This gear drives one finger of a prosthetic hand; the same piece serves the thumb. All sizes are from its axis.

- **Worm:** hardened and chromed steel, single-start, module 0.7, pressure angle 25°, pitch diameter 8.4 mm, 12.6 mm away. The ratio is 24:1.
- **Axle:** 4 mm steel, with a bronze bush 5 mm outside and 3 mm long.
- **Link:** its fork straddles the gear's hub with a slot 3.2 mm wide. A 2.5 mm steel pin at radius 5.7 mm pushes the fork, in one direction only.
- **Housing:** a slot 5 mm wide at the worm.

Travel is 96°. The gear moves up to 3.1 N m, and at rest must hold 12.2 N m with no power. It runs in MoS2 grease, from -25 to +50 °C. Backlash should stay near 0.1 mm. Yearly need: 600.

At rest the teeth carry 12.2/0.0084 = 1,452 N. I estimate about 800 MPa at the root if one tooth takes it all, which rules out bronze. The wheel is stainless 420, milled, hardened to 48 HRC, polished and brass-plated.

A travel of 96° at 15° a tooth needs 6.4 teeth. A sector of eight is enough and leaves the rest of the circle free for the link. The rim is 4.8 mm wide, nearly filling the housing's slot, while the hub is 3 mm to enter the fork.

The teeth are short, with an addendum of 0.8 module. Their tips are hollowed and each gap follows the worm's thread, so the flanks bear across the face instead of at a point. A disc cutter mills the gaps one by one.

The bore is ground to 5 mm for the bush. The pin's hole is 2.6 mm, too small to grind after hardening, so the pin is bonded in. A rounded boss surrounds it, because it pushes with 12.2/0.0057 = 2,140 N.

CAD program (build123d, mm):

```python
"""Worm wheel."""

import math
from collections import namedtuple
from build123d import *

LINK_EAR_R = 4.3
LINK_BUSH_D = 5
PIN_D = 2.5
PLAY, PRESS = 0.04, 0.02  # on diameter: a running fit, a press fit
HARD_PLAY = 0.1  # in the seats of hardened pieces that are too small to grind; retaining compound holds the wheel's pin
SWING_RANGE = (10, 100)
Drive = namedtuple("Drive", "module teeth sector worm_d thread_half shoulder bush shim slot nose motor_d motor_length gearhead backlash")
DRIVE_13 = Drive(0.7, 24, (-6, 1), 8.4, 3.7, -5, (10, 6), (5, 10), 2, 11, 13, 41, 100, 0.1)  # a 21 mm motor, a 17 mm gearhead and a 3 mm encoder
PRESSURE_ANGLE = 25
ADDENDUM = 0.8
DEDENDUM = 1
RIM_HALF = 2.4
RIM_R = 5.6
WHEEL_HALF = 1.5
THROAT = 0.45
GAP_FLOOR = 0.44  # as wide as the thinnest disc cutter
DOG_R = 5.7
DOG_ANGLE = 42
PIN_BOSS_R = 2.3
SWING_PIN_D = 3
SWING_PIN_R = 4.8
SWING_PIN_BOSS_R = 2.6
CARRIER_BACK_R = 3.6
SPIGOT_D = 4


def profile(points):
    """A face through points: (u, v) is a corner, (u, v, r) a rounded one, ((u, v), (u, v)) an arc through the first to the second."""
    edges, at = [], points[0][:2]
    for p in [*points[1:], points[0]]:
        if isinstance(p[0], tuple):
            edges.append(Edge.make_three_point_arc(at, *p))
            at = p[1]
        elif math.dist(at, p[:2]) > 1e-6:
            edges.append(Edge.make_line(at, p[:2]))
            at = p[:2]
    face = Face(Wire(edges))
    for u, v, r in (p for p in points if len(p) == 3):
        face = face.fillet_2d(r, [face.vertices().sort_by_distance((u, v, 0))[0]])
    return face if face.normal_at().Z > 0 else -face


def polar(r, angle, about=(0, 0)):
    return about[0] + r * math.cos(math.radians(angle)), about[1] + r * math.sin(math.radians(angle))


def centre_distance(drive):
    return (drive.module * drive.teeth + drive.worm_d) / 2


SWING_MIDDLE = sum(SWING_RANGE) / 2
SWING_PIN_AT = polar(SWING_PIN_R, 90 + SWING_MIDDLE)


def tooth_angle(drive, k):
    return 360 * k / drive.teeth


def gap_angles(drive):
    return [tooth_angle(drive, k + 0.5) for k in range(drive.sector[0] - 1, drive.sector[1] + 1)]


def wheel_radius(drive):
    """Over the teeth in the middle of the throat."""
    return drive.module * (drive.teeth / 2 + ADDENDUM)


def wheel_holes(drive):
    """The diameters of a wheel's bore, which in a steel wheel takes a bush, and of its pin's hole."""
    return (LINK_BUSH_D, PIN_D + HARD_PLAY) if drive is DRIVE_13 else (SPIGOT_D + PLAY, SWING_PIN_D - PRESS)


def tooth_gap(drive):
    """What the worm's thread, deepened by the root's clearance, sweeps out of its wheel as the two roll together."""
    m, r, centre, slope = drive.module, drive.module * drive.teeth / 2, centre_distance(drive), math.tan(math.radians(PRESSURE_ANGLE))

    def thread_at(x, z, way):
        """How far along the worm a flank lies, at a place of the wheel's plane z."""
        return way * ((math.pi * m / 2 + drive.backlash) / 2 + (drive.worm_d / 2 - math.hypot(centre - x, z)) * slope) + m / 2 * math.atan2(z, centre - x)

    def flank_at(x, z, way):
        """The point of the wheel which this place of the flank touches, when its normal passes the pitch point."""
        y = (r - x) * 0.002 / (thread_at(x + 0.001, z, way) - thread_at(x - 0.001, z, way))
        return Vector(x, y, z).rotate(Axis.Z, math.degrees((thread_at(x, z, way) - y) / r))

    sections = []
    for z in (k * (RIM_HALF + 0.1) / 2 for k in range(-2, 3)):
        crest, root = (centre - math.sqrt((drive.worm_d / 2 + share * m) ** 2 - z * z) for share in (ADDENDUM, DEDENDUM))
        top = wheel_radius(drive) + THROAT * (z / RIM_HALF) ** 2
        middle = math.degrees((thread_at(root, z, 1) + thread_at(root, z, -1)) / 2 / r)
        low, high = ([Vector(root, way * GAP_FLOOR / 2, z).rotate(Axis.Z, middle), *(flank_at(crest + (top - crest) * k / 4, z, way) for k in range(5))] for way in (-1, 1))
        sections.append(Wire([Edge.make_line(high[0], low[0]), Edge.make_spline(low), Edge.make_line(low[-1], high[-1]), Edge.make_spline(high[::-1])]))
    return Solid.make_loft(sections)


def wheel_blank(drive):
    """A sector with its bore and its pin's hole; where a fork takes it, the hub is thinner than the toothed rim."""
    tip, root = wheel_radius(drive) + THROAT, drive.module * (drive.teeth / 2 - DEDENDUM) - 0.2
    (a, *_, b), (bore, pin_hole) = gap_angles(drive), wheel_holes(drive)
    arc = lambda r, start, end: [polar(r, start), (polar(r, (start + end) / 2), polar(r, end))]
    teeth = [polar(root, a), *arc(tip, a, b)]
    if drive is DRIVE_13:
        pin, half = polar(DOG_R, DOG_ANGLE), WHEEL_HALF
        back = [polar(PIN_BOSS_R, 55, pin), (polar(PIN_BOSS_R, 85, pin), polar(PIN_BOSS_R, 112, pin)), *arc(LINK_EAR_R, 112, 225), polar(RIM_R, a + 2)]
    else:
        pin, half = SWING_PIN_AT, RIM_HALF
        back = [polar(root, b + 4), polar(SWING_PIN_BOSS_R, 100, pin), (polar(SWING_PIN_BOSS_R, 150, pin), polar(SWING_PIN_BOSS_R, 205, pin)), polar(CARRIER_BACK_R, 220)]
    with BuildPart() as part:
        with BuildSketch():
            add(profile([*teeth, *back]))
        extrude(amount=half, both=True)
        if half < RIM_HALF:
            with BuildSketch():
                add(profile([*teeth, polar(root, b), *arc(RIM_R, b - 9, a + 2)]))
            extrude(amount=RIM_HALF, both=True)
        Hole(bore / 2)
        with Locations(pin):
            Hole(pin_hole / 2)
    return part.part


drive = DRIVE_13

throat, out = wheel_radius(drive), wheel_radius(drive) + THROAT * ((RIM_HALF + 0.1) / RIM_HALF) ** 2
with BuildPart() as part:
    add(wheel_blank(drive))
    with BuildSketch(Plane.XZ):
        add(profile([(out, -RIM_HALF - 0.1), ((throat, 0), (out, RIM_HALF + 0.1))]))
    revolve(mode=Mode.SUBTRACT)
    gap = tooth_gap(drive)
    add([gap.rotate(Axis.Z, angle) for angle in gap_angles(drive)], mode=Mode.SUBTRACT)

result = part.part
```
